The end wall joins the long walls of a transformer box, holds up the lid and takes a cable; 2,000 a year. Datum: lower edge, middle of the outer face.

- Long walls: inner faces 157.6 mm apart, flush with this wall's outer face at their ends, for permanent joining.
- Floor rim, 18 mm high inside: fixed at ±52 mm, 11.5 mm up.
- Lid: underside rests at 271 mm. Its end skirt hangs with its inner face 18.8 mm outside this wall, and a 3.5 mm tapping screw comes through it at 256 mm, on centre.
- Cable gland M25, 224 mm up, on centre.

Provide 2,000 mm² of sheltered air inlet lower down and 900 mm² of outlet near the top; no opening may pass a 12.5 mm ball. Loads: 150 N down from the lid, 125 N up at its screw in a lift, 100 N cable pull. Spray is possible.

The lid screw needs metal 18 mm outside the wall, and the outlet slots need a roof. One fold gives both. At 271 mm the sheet turns over a crest, on which the lid rests, and slopes down and outwards at 30° to the wall. It then turns up inside the skirt, 0.8 mm clear of it. That upstand has a plain 2.7 mm hole, in which the tapping screw cuts its thread.

The material is 1.2 mm DC01, turret punched and bent. Laps 14 mm wide give room for spot welds. Powder coating follows the welding, since coated laps would not take the current. They start at 19 mm, above the floor's rim.

Six louvres give about 2,240 mm² of inlet and seven 10 × 15 mm slots 1,050 mm² of outlet. The gland hole is 25.4 mm.

Lifting by the lid pulls on the sloping ledge, away from the wall's plane. That is the weakest load case here and needs a test.

CAD program (CadQuery, mm):

```python
"""End wall."""

from math import radians, tan
import cadquery as cq

THIN = 1.2
RELIEF = 2.5 * THIN  # corner notches end this far from the outer face
BOX_L = 280
BOX_W = 160
END_H = 271
LAP_W, LAP_FROM, LAP_TO = 14, 19, 262
LEDGE_ANGLE, UPSTAND_TOP = 150, 265  # a steeper ledge keeps the lid screw's hole clear of the bend
LOUVRE_L, LOUVRE_W, LOUVRE_H, LOUVRE_PITCH, LOUVRE_Z = 85, 17, 6, 24, 29
LOUVRES = 6
SLOT_W, SLOT_H, SLOT_PITCH, SLOT_DROP = 10, 15, 20, 14  # the slots end clear of the brake's die
END_SLOTS = 7
RIVET_Z = 11.5
RIVET_Y = 52
RIVET_HOLE = 3.3  # the floor is drilled through the walls' holes, so that the two line up
GLAND_HOLE = 25.4
GLAND_Z = 224
LID_L = 320
LID_PLAY = 0.8
LID_SCREW_Z = 256
UPSTAND_HOLE = 2.7
END_W = BOX_W - 2 * THIN
END_HOLES = [(x, RIVET_Z, RIVET_HOLE) for x in (-RIVET_Y, RIVET_Y)] + [(0, GLAND_Z, GLAND_HOLE)]
LEDGE_W = (LID_L - BOX_L) / 2 - THIN - LID_PLAY
CREST = END_H - 2 * THIN + 1.5 * THIN * tan(radians(LEDGE_ANGLE / 2))
VALLEY = CREST - LEDGE_W / tan(radians(180 - LEDGE_ANGLE))
MITRE = THIN / 2 * tan(radians(LEDGE_ANGLE / 2))  # from the middle line's corner to the faces' corners
END_OUTLINE = [
    (-THIN, 0), (-THIN, CREST + MITRE), (LEDGE_W - THIN, VALLEY + MITRE), (LEDGE_W - THIN, UPSTAND_TOP),
    (LEDGE_W, UPSTAND_TOP), (LEDGE_W, VALLEY - MITRE), (0, CREST - MITRE), (0, 0),
]
END_BENDS = [
    (-THIN, CREST + MITRE, 2 * THIN), (0, CREST - MITRE, THIN),
    (LEDGE_W, VALLEY - MITRE, 2 * THIN), (LEDGE_W - THIN, VALLEY + MITRE, THIN),
]


def channel(width, height, t, length):
    """A U with these outer sizes; its back is y = 0 and its sides point to -y."""
    outer = (
        cq.Workplane("XY")
        .center(0, -height / 2)
        .rect(width, height)
        .extrude(length)
        .edges("|Z and >Y")
        .fillet(2 * t)
    )
    inner = (
        cq.Workplane("XY")
        .center(0, -(height + t) / 2)
        .rect(width - 2 * t, height - t)
        .extrude(length)
        .edges("|Z and >Y")
        .fillet(t)
    )
    return outer.cut(inner)


def vented(blank, height, louvres, slots, holes):
    """A wall with its slots, holes and louvres; its outer face is y = 0."""
    part = blank.cut(
        cq.Workplane("XZ")
        .center(0, height - SLOT_DROP)
        .rarray(SLOT_PITCH, 1, slots, 1)
        .rect(SLOT_W, SLOT_H)
        .extrude(THIN)
    )
    for x, z, d in holes:
        part = part.cut(cq.Workplane("XZ").center(x, z).circle(d / 2).extrude(THIN))
    hood = cq.Workplane("XY").wedge(
        LOUVRE_L, LOUVRE_H, LOUVRE_W, LOUVRE_H, 0, LOUVRE_L - LOUVRE_H, 0,
        centered=(True, False, False),
    )
    for i in range(louvres):
        z = LOUVRE_Z + i * LOUVRE_PITCH
        part = part.union(hood.translate((0, 0, z))).cut(hood.translate((0, -THIN, z)))
    return part


# the ledge's die fits between the laps
part = (
    cq.Workplane("YZ", origin=(-(END_W / 2 - RELIEF), 0, 0))
    .polyline(END_OUTLINE)
    .close()
    .extrude(END_W - 2 * RELIEF)
)
for y, z, r in END_BENDS:
    part = part.edges(cq.selectors.NearestToPointSelector((0, y, z))).fillet(r)

# laps for the spot welds
part = part.union(channel(END_W, LAP_W, THIN, LAP_TO - LAP_FROM).translate((0, 0, LAP_FROM)))

part = part.cut(
    cq.Workplane("XZ", origin=(0, LEDGE_W, LID_SCREW_Z)).circle(UPSTAND_HOLE / 2).extrude(THIN)
)

result = vented(part, END_H, LOUVRES, END_SLOTS, END_HOLES)
```
